Two long members edge the welded slat table of a laser cutter. Measured from the member's front end, three tubes 60 wide and 100 high butt against its inner face with their middles at 30, 3170 and 3785, and it rests on cross bearers at 100, 850, 1600, 2350, 3100 and 3720, to which it is welded; the rear tube ends flush with it at 3815. Cover sheets 2 thick lie on top, held along the member's middle by M4 screws at 135, 855, 1575, 2295, 3015, 3170 and 3785; a person kneeling on the edge puts 1 kN between two bearers, and 80 are needed a year.

The member has to match the tubes that butt against it, so that tops and undersides lie in one plane and the frame can be welded flat on a bench. I take a hollow section of 60 x 100 x 4 in S235, standing on its narrow side and sawn to 3815.

Strength is no issue. 1 kN in the middle of a 750 span gives 188 N m, and with a section modulus of 30,500 mm³ that is about 6 MPa. The wall is settled by the screws instead: 4 mm hold an M4 thread over a length equal to its diameter, so the cover sheets need neither nuts nor inserts in a closed tube.

The seven threads lie on the middle line of the top face. The piece is therefore the same for both sides of the table, and needs only sawing, drilling and tapping.

The part in FreeCAD (millimetres):

```python
"""Table side."""

import FreeCAD as App
import Part
from FreeCAD import Vector

UP = Vector(0, 0, 1)


def row(count, pitch, middle=0):
    return [middle + (k - (count - 1) / 2) * pitch for k in range(count)]


BED_L = 4200
DECK_L = 275
REAR_L = 100
REAR_Y = BED_L - REAR_L
WELL = (DECK_L + 5, REAR_Y - 5)
TABLE_TUBE = (60, 100, 4)
TABLE_END_YS = (310, 3450, 4065)
STRIP_SCREWS = row(5, 720, 1855)


def holes(shape, points, way, d, depth):
    """Holes into a face that looks along way."""
    return shape.cut([Part.makeCylinder(d / 2, depth, p, way * -1) for p in points])


def rounded_bar(width, height, length, radius):
    bar = Part.makeBox(width, length, height, Vector(-width / 2, 0, -height / 2))
    return bar.makeFillet(radius, [e for e in bar.Edges if e.BoundBox.YLength > length / 2])


def tube(size, length):
    width, height, wall = size
    outer = rounded_bar(width, height, length, 2 * wall)
    inner = rounded_bar(width - 2 * wall, height - 2 * wall, length, wall)
    return outer.cut(inner)


side = tube(TABLE_TUBE, WELL[1] - WELL[0])
screws = [Vector(0, y - WELL[0], TABLE_TUBE[1] / 2) for y in (*STRIP_SCREWS, *TABLE_END_YS[1:])]
side = holes(side, screws, UP, 4, TABLE_TUBE[2])

result = side
Part.show(result)
```
